- Weather cover for an air-sampling pump on a robot's deck. Fresh air must reach the filter without mixing with the pump's exhaust.
- Datum: hood centre on the deck; x across, y to the rear.
- Pump: 88 × 46 over its lugs, centred at (-9, 0), cables up to 122 high. It blows out to the rear, 24 above the deck.
- Filter holder: 30 across, upright at (-23, 0), open at the top, 146 high. Its mouth is 25 wide.
- Cable gland in the deck at (47, 24).
- M4 threads in the deck at (±67, ±24), 6 deep.
- Room: 62 forward to a box, 52 to the rear, 100 toward +x.
- Rain and hosing; the pump itself is IP65.
- 10 a year.

The inside needs a floor halfway up, which makes this awkward to fold or mill. Sintered in PA12, hood, shelf, sleeve and feet are one piece with 2.5 mm walls.

The shelf is 128 up, above the cables. The filter stands through it in a 31 mm hole and opens 15 above it. Below, the exhaust leaves by two slots at 24 and 36, level with the pump's outlet. Above, four slots let fresh air in, all higher than the filter's mouth. Together they open about 1,650 mm², over three times the mouth's 490.

All air slots are in the rear wall, away from the box. The roof falls 20 toward the front, so rain runs off on the other side. A seventh slot at deck level drains what gets in below the shelf.

A jet or slanting rain passes straight through the inlet slots, and with nothing in its way would reach the open mouth. So a sleeve of 45 bore with a 2.5 wall hangs from the roof round the filter, down to 140, 6 below the mouth. Air comes in under it and rises round the holder through 880 mm², 1.8 times the mouth.

The shelf needs a drain of its own: water shut in on it would reach the mouth at 146 before the lowest inlet slot at 153.5. The front wall has a drain slot, 84 × 10, from the shelf's top at 130.5 upward, where the box 22 in front keeps jets off. Of a hose's 12.5 l/min the inlet slots, 5 open in every 12, let in about 5.2, which stands some 7 deep on its way out. The sleeve ends 9.5 above the shelf, clear of that; 4 lower it would dip in, and the pump would draw water. Splash is not in this sum, so the first hood is to be hosed with its pump running, and the filter looked at.

The 0.5 mm gap round the filter would let exhaust up into the fresh air. A ring of closed-cell rubber foam, 28 bore, 50 across and 3 thick, is glued under the shelf and closes the gap on the 30 mm holder. It ends 3 above the cables.

At 120 × 80 the hood clears pump and gland. Its feet, 5 thick, stick out only at the sides, where the threads are.

The model, in FreeCAD:

```python
"""Sampler hood. Air comes in above the shelf, through which the pump's filter stands, and leaves below it."""

import math

import FreeCAD as App
import Part
from FreeCAD import Vector

CLEARANCE = {2.5: 2.9, 3: 3.4, 4: 4.5, 5: 5.5, 6: 6.6, 8: 9, 10: 11}
AIR_PUMP = dict(at=(-94, -8), filter_x=-14, filter_d=30)
HOOD, HOOD_DROP, HOOD_AT, HOOD_WALL, HOOD_SHELF = (120, 80, 224), 20, (-85, -8), 2.5, 128
HOOD_SCREWS = [(x, y) for x in (-67, 67) for y in (-24, 24)]
HOOD_SLEEVE, HOOD_DRAIN = (45, 140), (84, 10)  # the sleeve round the filter: bore, lower edge; the shelf's drain slot: width, height


def outline(corners):
    """A flat outline from corners (x, y) or (x, y, radius)."""
    at = [Vector(c[0], c[1], 0) for c in corners]
    edges, ends = [], []
    for k, corner in enumerate(corners):
        start = end = at[k]
        if len(corner) > 2:
            radius = corner[2]
            before = (at[k - 1] - at[k]).normalize()
            after = (at[(k + 1) % len(at)] - at[k]).normalize()
            half = before.getAngle(after) / 2
            start = at[k] + before * (radius / math.tan(half))
            end = at[k] + after * (radius / math.tan(half))
            middle = at[k] + (before + after).normalize() * (radius / math.sin(half) - radius)
            edges.append(Part.Arc(start, middle, end).toShape())
        ends.append((start, end))
    for k in range(len(ends)):
        edges.append(Part.LineSegment(ends[k - 1][1], ends[k][0]).toShape())
    return Part.Face(Part.Wire(Part.sortEdges(edges)[0]))


def slot(length, height, y, z):
    """An upright slot with round ends, centred on x = 0."""
    x, r = (length - height) / 2, height / 2
    return Part.Face(Part.Wire([
        Part.LineSegment(Vector(-x, y, z - r), Vector(x, y, z - r)).toShape(),
        Part.Arc(Vector(x, y, z - r), Vector(x + r, y, z), Vector(x, y, z + r)).toShape(),
        Part.LineSegment(Vector(x, y, z + r), Vector(-x, y, z + r)).toShape(),
        Part.Arc(Vector(-x, y, z + r), Vector(-x - r, y, z), Vector(-x, y, z - r)).toShape(),
    ]))


width, depth, height = HOOD
filter_x = AIR_PUMP["at"][0] + AIR_PUMP["filter_x"] - HOOD_AT[0]


def block(wall=0):
    """The hood's outer shape, or the room within its wall."""
    y, z = depth / 2 - wall, height - wall
    profile = outline([(-y, 0), (y, 0), (y, z, 4 - wall), (0, z - HOOD_DROP / 4, 30 - wall), (-y, z - HOOD_DROP, 4 - wall)])
    profile.Placement = App.Placement(Vector(wall - width / 2, 0, 0), App.Rotation(Vector(1, 1, 1), 120))
    return profile.extrude(Vector(width - 2 * wall, 0, 0))


sleeve_at = Vector(filter_x, 0, HOOD_SLEEVE[1])
sleeve = Part.makeCylinder(HOOD_SLEEVE[0] / 2 + HOOD_WALL, height, sleeve_at)
sleeve = sleeve.cut(Part.makeCylinder(HOOD_SLEEVE[0] / 2, height, sleeve_at))
room = block(HOOD_WALL).cut(sleeve)  # what the room leaves standing is the sleeve, up to the roof

piece = block().cut(room)

shelf = Part.makeBox(width - 2, depth - 2, HOOD_WALL, Vector(1 - width / 2, 1 - depth / 2, HOOD_SHELF))
# a foam ring glued under the shelf closes the gap
shelf = shelf.cut(Part.makeCylinder(AIR_PUMP["filter_d"] / 2 + 0.5, HOOD_WALL + 2, Vector(filter_x, 0, HOOD_SHELF - 1)))

x, y = (width + 28) / 2, (depth - 14) / 2
flange = outline([(-x, -y, 6), (x, -y, 6), (x, y, 6), (-x, y, 6)]).extrude(Vector(0, 0, 5))
flange = flange.cut(Part.makeBox(width - 2, depth, 7, Vector(1 - width / 2, -depth / 2, -1)))

piece = piece.multiFuse([shelf, flange]).removeSplitter()

for x, y in HOOD_SCREWS:
    piece = piece.cut(Part.makeCylinder(CLEARANCE[4] / 2, 5, Vector(x, y, 0)))

for z in (2, 24, 36, 156, 168, 180, 192):
    piece = piece.cut(slot(84, 5, depth / 2, z).extrude(Vector(0, -3, 0)))  # drain, air outlet and air inlet

# drains the shelf to the front
piece = piece.cut(Part.makeBox(HOOD_DRAIN[0], 3, HOOD_DRAIN[1], Vector(-HOOD_DRAIN[0] / 2, -depth / 2, HOOD_SHELF + HOOD_WALL)))

result = piece.removeSplitter()
Part.show(result)
```
